You are designing the hinge pin for a small robot's plastic track. It goes in from the outer edge through eight knuckles in turn. Datum: the track's inner edge.

- Four knuckles belong to one link, with 1.3 mm holes. The four between them belong to the next link, have 1.4 mm holes and must turn freely.
- The outermost knuckle, from about 36 to 40.9 mm, is one with a 1.3 mm hole, held here between 1.23 and 1.3 mm. It ends in a recess 2.2 mm across, with its floor at 40.4 mm. The end face slants by 9 degrees and lies at 40.7 to 41 mm round the recess. The links' cleats reach further out, to the track's outer edge at 45 mm.
- Nothing may stand out at either edge. The pin must not creep out, yet a punch from the inner edge has to drive it out for repairs.

The track pulls 14 N at stall and folds 18 degrees at the sprocket. Rooms are dry but gritty. We need 224,000 a year.

A headed wire pin suits this number: it is cut, pointed, upset and knurled with almost no waste. C10C is soft enough to upset. Zinc plating keeps rust off.

The shank is 1.2 mm, so it turns freely in the 1.4 mm holes and slips through the 1.3 mm ones. Only the last 3 mm under the head are knurled, to 1.35 mm over the crests. They bite in the outermost knuckle and leave the other seven free.

The head, 2 mm across and 0.4 mm high, stops on the recess floor and reaches out to 40.8 mm. On the low side of the slanted end face it stands 0.1 mm out of the recess, but it stays 4.2 mm inside the track's outer edge. The pin is 40 mm long under the head, so its point ends 0.4 mm inside the inner edge, where a punch can reach it. That point tapers from 1.2 to 0.6 mm over 1.2 mm and finds each hole in turn.

CAD program (FreeCAD, mm):

```python
"""Track pin. z = 0 is its point, 0.4 mm outward from the track's inner edge; +z runs outward to the head."""

import FreeCAD as App
import Part
from FreeCAD import Vector

PIN_D = 1.2
PIN_L = 40
GRIP_HOLE = 1.3
KNURL_D, KNURL_L = GRIP_HOLE + 0.05, 3  # over the crests, which alone bite: at half their height the knurl is smaller than the hole
PIN_HEAD_D, PIN_HEAD_H, PIN_TIP_D, PIN_POINT_L = 2, 0.4, 0.6, 1.2  # the point finds each knuckle's hole, the head is the stop


def pin_outline():
    """Half section of a hinge pin from its point up to its head. The knurl under the head grips the outermost knuckle."""
    shank = [(0, 0), (PIN_TIP_D / 2, 0), (PIN_D / 2, PIN_POINT_L), (PIN_D / 2, PIN_L - KNURL_L - 0.3)]
    return [*shank, (KNURL_D / 2, PIN_L - KNURL_L), (KNURL_D / 2, PIN_L), (PIN_HEAD_D / 2, PIN_L), (PIN_HEAD_D / 2, PIN_L + PIN_HEAD_H), (0, PIN_L + PIN_HEAD_H)]


points = [Vector(x, 0, z) for x, z in pin_outline()]
profile = Part.Face(Part.makePolygon(points + points[:1]))
pin = profile.revolve(Vector(0, 0, 0), Vector(0, 0, 1), 360)

result = pin
Part.show(result)
```
